This bridge holds a hardness tester's push rod and its lever's pivot. Heights are from the tops of its two pillars, lengths from the rod's axis.

The 14 mm pillars stand 32 mm to either side, with 8 mm pilots 2.5 high and M5 threads. The 5 mm rod moves 0.54 mm on two foil leaves, 14 wide, at heights 0 and 21, with 0.5 mm washers on their inner sides. Each leaf is clamped from 29.5 to 36.5 mm in front, under a 2 mm plate with two M2.5 cap screws 8 mm apart. Dowels of 2.5 mm locate them, 15 and 27 in front.

The pivot block's flat base lies at height 26, with M3 screws 9 in front, 41 apart, and 3 mm dowels 18 in front, 60 apart. It pulls up with 4.4 N in a test. A pulley turns 7.5 mm behind the axis. Yearly need: 400.

Rod and pivot must keep their places to each other, so one block carries both. It is milled from 6061. The pillars' seats, the rod's bore and the holes for the leaves' dowels are cut in one set-up, which keeps the rod parallel to the pillars.

The lower leaf is clamped to the underside and the upper one to a floor 21 mm up. That floor is a channel 16 mm wide and 5 deep: clamp, foil and screw heads take 2 + 0.05 + 2.5 = 4.55 mm, so the pivot block passes over them.

Along the leaves' free length the block is relieved by 1.2 mm. Less the 0.5 mm washer, this gives the rod 0.7 mm, enough for its 0.54 mm stroke, and then stops it. The bore is 5.6 mm, so the rod touches nothing.

The block ends 37 mm in front, just past the clamps, and 6 mm behind the axis, 1.5 clear of the pulley.

The part in build123d (millimetres):

```python
"""Lever bracket."""

from math import radians, tan
from build123d import *

Z = Vector(0, 0, 1)
CUT = Mode.SUBTRACT
PITCH = {2: 0.4, 2.5: 0.45, 3: 0.5, 4: 0.7, 5: 0.8, 6: 1, 8: 1.25, 10: 1.5, 12: 1.75}
CLEAR = {2: 2.4, 2.5: 2.9, 3: 3.4, 4: 4.5, 5: 5.5, 6: 6.6}
GRIP = 0.02  # how much smaller a seat is than the bought ring or pin that it holds
DOWEL_D = 3


def span(size, middle=0):
    return middle - size / 2, middle + size / 2


def grid(xs, ys, z=0):
    return [Vector(x, y, z) for x in xs for y in ys]


def at(origin, z_dir=Z, x_dir=None):
    """The place of a piece whose own z points along z_dir."""
    return Location(Plane(origin=origin, x_dir=x_dir, z_dir=z_dir))


def on(place, points, z=0):
    """Points of a pattern, raised by z, as they lie when the pattern stands at place."""
    place = place if isinstance(place, Location) else Pos(place)
    return [(place * Pos(Vector(p) + Z * z)).position for p in points]


M3_WASHER = (7, 3.2, 0.5)
PLATE_T = 6
SEAT_COUNTERBORE = 9.5
LEAF_L = 33
CLAMP_SIZE = (7, 14)
CLAMP_SCREWS = grid([0], (-4, 4))
CLAMP_THREAD_L = 6.7
LEAF_ROOT = LEAF_L - CLAMP_SIZE[0] / 2
ROD_CLEAR = 0.3
OVERTRAVEL = 0.7
LEAF_DOWELS = grid((15, 27), [0])
LEAF_DOWEL_D = 2.5
SPINDLE_ROOT = Rot(0, 0, 90) * Pos(LEAF_L, 0)
PILLARS = grid([0], (-32, 32))
PILLAR_PILOT = (8, 2.5)
BRIDGE_Z, BRIDGE_T, BRIDGE_X, BRIDGE_W, BRIDGE_SUNK = 460, 26, (-37, 6), 78, 7
ROD_D = 5
ROD_SPACERS = (20, 15)
ROD_LEAF_ZS = BRIDGE_Z, BRIDGE_Z + ROD_SPACERS[0] + 2 * M3_WASHER[2]
ROD_ROOT = Rot(0, 0, 180) * Pos(LEAF_L, 0)
SPINDLE_DOWELS, ROD_DOWELS = [on(root * Pos(-LEAF_L, 0), LEAF_DOWELS) for root in (SPINDLE_ROOT, ROD_ROOT)]
PIVOT_X = -26
PIVOT_SCREWS, PIVOT_DOWELS = grid([17], (-20.5, 20.5)), grid([8], (-30, 30))


def outline(corners, plane=Plane.XY):
    """A sketch through corners (u, v) or (u, v, radius); a negative radius is a chamfer."""
    with BuildSketch(plane) as sketch:
        Polygon(*[c[:2] for c in corners], align=None)
        for u, v, radius in [c for c in corners if len(c) > 2]:
            corner = sketch.vertices().sort_by_distance((u, v, 0))[0]
            fillet(corner, radius) if radius > 0 else chamfer(corner, -radius)
    return sketch.sketch


def slab(xs, ys, zs, radius=0, place=Location(), mode=Mode.ADD):
    """A block or pocket between the given limits, with its upright corners rounded."""
    corners = [(xs[i], ys[j], radius)[:3 if radius else 2] for i, j in ((0, 0), (1, 0), (1, 1), (0, 1))]
    plane = Plane(place).offset(zs[0])
    extrude(outline(corners, plane), zs[1] - zs[0], dir=plane.z_dir, mode=mode)


def pins(places, along, d, length, mode=Mode.ADD):
    with Locations(*[at(p, along) for p in places]):
        Cylinder(d / 2, length, align=(Align.CENTER, Align.CENTER, Align.MIN), mode=mode)


def holes(places, along, d, depth):
    pins(places, along, d, depth, CUT)


def tapped(places, along, d, depth, pitch=None):
    """Blind threads, drilled a pitch and a half deeper."""
    pitch = pitch or PITCH[d]
    holes(places, along, d, depth)
    holes(places, along, d - pitch, depth + 1.5 * pitch)


def reamed(places, along, d, depth):
    """Blind seats, drilled a little deeper."""
    holes(places, along, d, depth)
    holes(places, along, round(d - 0.2, 1), depth + 0.6)


def sinks(places, along, d, angle=90):
    with Locations(*[at(p, along) for p in places]):
        Cone(d / 2, 0, d / 2 / tan(radians(angle / 2)), align=(Align.CENTER, Align.CENTER, Align.MIN), mode=CUT)


def pilot_seats(places, along):
    """Reamed seats for the pillars' pilots."""
    d, depth = PILLAR_PILOT[0], PILLAR_PILOT[1] + 0.2
    reamed(places, along, d, depth)
    sinks([Vector(p) + along * (depth + 0.6) for p in places], along, d - 0.2, 140)


def up(points, z):
    return [Vector(p) + Z * z for p in points]


pad, channel, relief, top = ROD_LEAF_ZS[1] - BRIDGE_Z, span(CLAMP_SIZE[1] + 2), M3_WASHER[2] + OVERTRAVEL, Pos(PIVOT_X, 0, BRIDGE_T)
with BuildPart() as bracket:
    slab(BRIDGE_X, span(BRIDGE_W), (0, BRIDGE_T), 3)
    slab(BRIDGE_X, channel, (pad, BRIDGE_T), mode=CUT)
    for zs in ((0, relief), (pad - relief, pad)):
        slab((-LEAF_ROOT, BRIDGE_X[1] + 3), channel, zs, 2.2, mode=CUT)
    holes([(0, 0, 0)], Z, ROD_D + 2 * ROD_CLEAR, BRIDGE_T)
    for z, inward in ((0, Z), (pad, -Z)):
        tapped(on(ROD_ROOT, CLAMP_SCREWS, z), inward, 2.5, CLAMP_THREAD_L)
    holes(ROD_DOWELS, Z, LEAF_DOWEL_D - GRIP, BRIDGE_T)
    with Locations(*up(PILLARS, BRIDGE_T)):
        CounterBoreHole(CLEAR[5] / 2, SEAT_COUNTERBORE / 2, BRIDGE_SUNK)
    pilot_seats(PILLARS, Z)
    tapped(on(top, PIVOT_SCREWS), -Z, 3, 8)
    reamed(on(top, PIVOT_DOWELS), -Z, DOWEL_D - GRIP, PLATE_T)

result = bracket.part
```
